- Keeps the lower corner of a robot's plastic end cover from spreading sideways, at a place where the wheel blocks any screwdriver. It stays on the cover and must slide in and out of the frame with it.
- Datum: the cover's inner face, measuring inwards.
- Cover: ABS, 2.8 mm thick. An M3 countersunk screw with a nylon patch comes through it and reaches 5.1 mm in. It is tightened to 0.15 Nm.
- Frame wall: steel, from 0.3 to 3.3 mm, misplaced by up to 0.4 mm.
- Slot in that wall: 6.5 mm high before powder coating, open towards the cover's end, with a round closed end centred on the screw.
- The cover's end wall is 5 mm in front of the screw's axis.
- 800 a year.

The peg is a headed nut: its neck runs in the slot and its head sits behind the wall. Free-cutting brass turns quickly and gives a good M3 thread, tapped right through.

- The neck is 6 mm across. That leaves 0.5 mm of play in the slot, or about 0.36 mm once 70 µm of powder lies on each edge.
- The neck is 4 mm long, so the head stands 0.7 mm behind the wall, more than the 0.4 mm it may be out of place.
- The head is 9 mm across and laps the slot by 1.25 mm a side. Its front edge stays 0.5 mm off the cover's end wall. A 0.4 mm bevel on the head helps it in behind the steel.

With 7 mm of length, the screw has 5.1 mm of thread and ends inside. At 0.15 Nm it pulls 250 N at most, since its nylon patch takes some of the torque, and the neck spreads that over 19 mm² of ABS: 13 MPa. The patch also keeps the peg on the screw when the ABS creeps and the pull fades.

CAD program (build123d, mm):

```python
"""Cover peg. The nut of a cover's lower screw. z = 0 lies on the cover's inner face, and the peg runs inwards along -z."""

from build123d import *

PEG_D, PEG_NECK, PEG_HEAD_D, PEG_L, PEG_CHAMFER = 6, 4, 9, 7, 0.4


def half_section(points):
    """Half section (radius, z) of a round piece."""
    with BuildSketch(Plane.XZ) as section:
        with BuildLine():
            Polyline(*points, close=True)
        make_face()
    return section.sketch


PEG_OUTSIDE = [(PEG_D / 2, 0), (PEG_D / 2, -PEG_NECK), (PEG_HEAD_D / 2 - PEG_CHAMFER, -PEG_NECK), (PEG_HEAD_D / 2, -PEG_NECK - PEG_CHAMFER),
               (PEG_HEAD_D / 2, -PEG_L)]

with BuildPart() as peg:
    revolve(half_section([(0, 0), *PEG_OUTSIDE, (0, -PEG_L)]))
    Hole(3 / 2)

result = peg.part
```
